In a two-stage helium refrigerator, this piece gathers heat from a radiation shield and joins the two cylinder tubes. The shield face is the datum; heights count up from it.

- Cooling: 95 W at 80 K.
- Shield: flat face 112 mm across, eight M4 on 96 mm, the first at 22.5° to X; an M3 thermometer screw on X, at 38 mm radius.
- Upper tube: stainless, 82 mm bore, 85.5 mm outside, lower end at 36 mm.
- Lower tube: stainless, 36 mm bore, 38.5 mm outside, upper end at 10 mm.
- Upper displacer: 80.6 mm at its foot, which comes down to 19.5 mm.
- Lower displacer: lowered in blind from above, with sprung seal rings for the 36 mm bore.
- Pressure: 25 bar inside, no yield at 1.5 times; 10⁻⁸ mbar outside, no elastomer between.
- Everything passes a 120 mm port.
- We machine and vacuum-braze 300 a year.

Heat has to cross this wall with little temperature drop, so I choose oxygen-free copper. It is turned, drilled and tapped, then brazed to both tubes.

Brazing leaves copper soft, yielding near 50 MPa, and that sets the thickness. The floor is 18 mm. As a freely supported plate at proof pressure it sees 1.24 × 3.75 × 41² / 18² = 24 MPa, and the hole in its middle can about double that, so a proof test must decide. A 12 mm floor would see 54 MPa before counting the hole.

Both sockets leave a 0.05 mm gap for braze, and their shoulders set the tubes' heights. The upper one is 20 mm deep inside a 96 mm sleeve, which leaves 5.2 mm of copper round it.

A funnel from 43 down to 36 mm closes the sprung rings as the lower displacer goes in. The M4 holes are 7.4 mm deep in a 12 mm rim, so they stay blind.

CAD program (FreeCAD, mm):

```python
"""First station."""

from math import cos, radians, sin

import FreeCAD as App
import Part
from FreeCAD import Vector

PITCH = {3: 0.5, 4: 0.7, 5: 0.8, 6: 1, 8: 1.25, 10: 1.5}
CORE = {3: 2.5, 4: 3.3, 5: 4.2, 6: 5, 8: 6.8, 10: 8.5}
TAP_DEPTH = {3: 6, 4: 8.5, 5: 11.5, 6: 14.5, 8: 7.5, 10: 15}
EDGE = 0.5
BORE_1, BORE_2 = 82, 36
TUBE_1_END = 85.5
TUBE_2_END = 38.5
STATION_1_D, SLEEVE_1_D, STATION_1_H, STATION_1_PCD = 112, 96, 56, 96
STATION_T, STATION_TAP, SENSOR_R, SENSOR_ANGLE = 12, 6, 38, 0
STATION_FLOOR, FUNNEL_D, FUNNEL_H = 18, 43, 6  # brazed copper is soft; the funnel closes the lower displacer's seal rings on their way in
BRAZE = 0.1
SEAT_1 = 36
SEAT_12 = 10
STATION_1 = [(TUBE_2_END + BRAZE, 0, 1), (STATION_1_D, 0, EDGE), (STATION_1_D, STATION_T, EDGE), (SLEEVE_1_D, STATION_T),
             (SLEEVE_1_D, STATION_1_H, EDGE), (TUBE_1_END + BRAZE, STATION_1_H), (TUBE_1_END + BRAZE, SEAT_1), (BORE_1, SEAT_1),
             (BORE_1, STATION_FLOOR), (FUNNEL_D, STATION_FLOOR), (BORE_2, STATION_FLOOR - FUNNEL_H), (BORE_2, SEAT_12), (TUBE_2_END + BRAZE, SEAT_12)]


def polar(r, angle, centre=(0, 0)):
    return centre[0] + r * cos(radians(angle)), centre[1] + r * sin(radians(angle))


def circle_of(count, pcd, start=0, centre=(0, 0)):
    return [polar(pcd / 2, start + 360 * k / count, centre) for k in range(count)]


STATION_1_HOLES = circle_of(8, STATION_1_PCD, 22.5)


def chamfered(outline):
    """The corners of a half section in the XZ plane, with its chamfers cut."""
    points, corners = [Vector(p[0] / 2, 0, p[1]) for p in outline], []
    for k, p in enumerate(points):
        sides = (points[k - 1], points[(k + 1) % len(points)])
        corners += [p + (q - p).normalize() * outline[k][2] for q in sides] if len(outline[k]) > 2 else [p]
    return corners


def turned(outline):
    corners = chamfered(outline)
    profile = Part.Face(Part.makePolygon(corners + corners[:1]))
    return profile.revolve(Vector(0, 0, 0), Vector(0, 0, 1), 360)


def tapped(m, point, depth=None):
    """A blind thread going up from a point of the underside, drilled two pitches deeper."""
    depth = depth or TAP_DEPTH[m]
    base = Vector(point[0], point[1], 0)
    thread = Part.makeCylinder(m / 2, depth, base)
    return thread.fuse(Part.makeCylinder(CORE[m] / 2, depth + 2 * PITCH[m], base))


station = turned(STATION_1)
holes = [tapped(4, p, STATION_TAP) for p in STATION_1_HOLES]
holes.append(tapped(3, polar(SENSOR_R, SENSOR_ANGLE), STATION_TAP))
station = station.cut(holes).removeSplitter()

result = station
Part.show(result)
```
